The upper arm of a robot is an aluminium tube. At its far end it must be joined to the elbow's cast housing, so that the housing can be taken off again. Design the end piece.

- Tube: 100 mm outside, 90 inside, joined to this piece for good.
- Housing's face: 140 mm diameter, a 90 mm centring bore, twelve M6 threads on a 122 mm circle, and a 4 mm dowel on the same circle, midway between two of them, standing out 4 mm.
- M6 × 20 screws, with 12 mm in the housing, driven by a straight key from the tube's side.
- A cable bundle of 8 mm passes through the middle.
- Worst load: 455 N m of bending from the elbow's drive.
- Moves with the arm, so keep it light. 300 a year.

Every surface that matters is round: the centring pilot, the face and the spigot in the tube. I turn the piece from 6061 hollow bar, the tube's kind of metal, so both grow alike with heat and the bond is spared.

The tube is glued on, since a weld would soften both pieces. A spigot of 89.7 mm, 50 long, leaves 0.15 mm for the glue all round. Bending of 455 N m shears the bond by 455,000 / (π × 44.85² × 50) = 1.4 MPa. A cross hole of 8 mm, halfway along, takes the pins that lock it.

The face has a pilot 3 mm deep for the housing's bore. The rim is 14 mm thick, and the screws' seats lie 8 mm above the face, so M6 × 20 reaches 12 mm into the housing and the heads end level with the rim's outer edge. From there the body tapers to a 108 mm collar. The heads lie in 11 mm pockets in this taper, at least 2.6 mm below its surface, and a straight key passes beside the collar.

An 80 mm bore saves mass and leaves the cables ample room.

CAD program (build123d, mm):

```python
"""Upper arm tip."""

import math
from types import SimpleNamespace as Sizes
from build123d import *

PITCH = {3: 0.5, 4: 0.7, 5: 0.8, 6: 1, 8: 1.25, 10: 1.5, 12: 1.75, 16: 2}
CLEAR = {3: 3.4, 4: 4.5, 5: 5.5, 6: 6.6, 8: 9, 10: 11, 12: 13.5, 16: 17.5}
COUNTERBORE = {3: 6.5, 4: 8, 5: 10, 6: 11, 8: 15}
PILOT_PLAY = 0.08
REGISTER_PLAY = 0.04
LEAD = -0.5  # lead-in chamfer; in an outline a third number is a radius, or a chamfer if negative
TUBE_FACE = Sizes(d=140, socket=None, circle=122, count=12, m=6, screw=20, pilot=90, thick=14, dowel=4)  # a bolted flange, on each side of the elbow
PILOT_DEEP = 3
DOWEL_LONG = 10
DOWEL_PROUD = 3
UPPER_TUBE = 100
UPPER_WALL = 5
UPPER_TIP = Sizes(face=TUBE_FACE, tube=UPPER_TUBE, wall=UPPER_WALL, rim=14, high=26, collar=108, spigot=50)
FLANGE_SEAT = 8  # screw heads sit so high above a flange's face
BOND_PLAY, BOND_GAP, LINK_PIN = 0.3, 0.5, (8, 10)  # the glue line, and the pins that lock each bond, filled and painted over


def polar(d, count, start=0):
    return [(d / 2 * math.cos(a), d / 2 * math.sin(a)) for a in (math.radians(start + 360 * k / count) for k in range(count))]


def corners(points):
    """The closed chain through (x, y[, radius]) as lines (a, b) and arcs (a, middle, b)."""
    turns = []
    for before, here, after in zip([points[-1], *points], points, [*points[1:], points[0]]):
        p, size = Vector(*here[:2]), here[2] if len(here) > 2 else 0
        back, on = (Vector(*before[:2]) - p).normalized(), (Vector(*after[:2]) - p).normalized()
        half = math.radians(back.get_angle(on)) / 2
        if size > 0:
            reach = size / math.tan(half)
            turns.append((p + back * reach, p + (back + on).normalized() * (size / math.sin(half) - size), p + on * reach))
        else:
            turns.append((p - back * size, p - on * size))
    chain = [piece for turn, following in zip(turns, [*turns[1:], turns[0]]) for piece in (turn, (turn[-1], following[0]))]
    return [piece for piece in chain if (piece[0] - piece[-1]).length > 1e-6]


def outline(points, on=Plane.XY):
    """A sketch of one closed outline on a plane."""
    with BuildSketch(on, mode=Mode.PRIVATE) as sketch:
        with BuildLine():
            for piece in corners(points):
                Line(*piece) if len(piece) == 2 else ThreePointArc(*piece)
        make_face()
    return sketch.sketch


def turned(profile, on=Plane.XY, mode=Mode.ADD):
    """Revolves a half section of (diameter, z[, radius]) about the plane's normal."""
    section = outline([(d / 2, *rest) for d, *rest in profile], Plane(on.origin, on.x_dir, -on.y_dir))
    revolve(section, Axis(on.origin, on.z_dir), mode=mode)


def rod(d, z0, z1, at=((0, 0),), on=Plane.XY, mode=Mode.ADD):
    with Locations(*[on.location * Pos(x, y, (z0 + z1) / 2) for x, y in at]):
        Cylinder(d / 2, abs(z1 - z0), mode=mode)


def hole(d, z0, z1, at=((0, 0),), on=Plane.XY):
    rod(d, z0, z1, at, on, Mode.SUBTRACT)


def tapped(m, top, deep, at, on=Plane.XY):
    """A blind thread from top, downward (upward if deep is negative), with its core hole beyond."""
    hole(m, top, top - deep, at, on)
    hole(m - PITCH[m], top, top - deep - math.copysign(3 * PITCH[m], deep), at, on)


def bolts(face):
    return polar(face.circle, face.count)


def dowel_at(face):
    return polar(face.pin_circle, 1) if face.socket else polar(face.circle, 1, 180 / face.count)


def radial_places(face, d):
    """Where a socket's screws pass the diameter d, with z outward."""
    return [Rot(0, 0, 360 * (k + 0.5) / face.count) * Plane.YZ.location * Pos(0, -face.row, d / 2) for k in range(face.count)]


def spigot_holes(face):
    """The threads for a socket's screws, and the dowel's seat in the spigot's end."""
    for place in radial_places(face, face.socket):
        tapped(face.m, 0, 2 * face.m + 0.5, [(0, 0)], Plane(place))
    hole(face.dowel, -face.deep, DOWEL_LONG - DOWEL_PROUD - face.deep, dowel_at(face))


def tube_flange_profile(f):
    pilot, end = (f.face.socket - REGISTER_PLAY, 0.5 - f.face.deep) if f.face.socket else (f.face.pilot - PILOT_PLAY, -PILOT_DEEP)
    bore, spigot, top = f.tube - 4 * f.wall, f.tube - 2 * f.wall - BOND_PLAY, f.high + f.spigot
    return [(bore, end, LEAD), (pilot, end, LEAD), (pilot, 0), (f.face.d, 0, LEAD), (f.face.d, f.rim), (f.collar, f.high), (spigot, f.high, BOND_GAP), (spigot, top, -1), (bore, top, LEAD)]


def pin_height(f):
    return f.high + f.spigot / 2


f = UPPER_TIP

with BuildPart() as plate:
    turned(tube_flange_profile(f))
    if f.face.socket:
        spigot_holes(f.face)
    else:
        hole(CLEAR[f.face.m], 0, f.high, bolts(f.face))
        hole(COUNTERBORE[f.face.m], FLANGE_SEAT, f.high, bolts(f.face))
        hole(f.face.dowel + 0.1, 0, 5, dowel_at(f.face))
    hole(LINK_PIN[0], -f.tube, f.tube, [(0, pin_height(f))], Plane.YZ)

result = plate.part
```
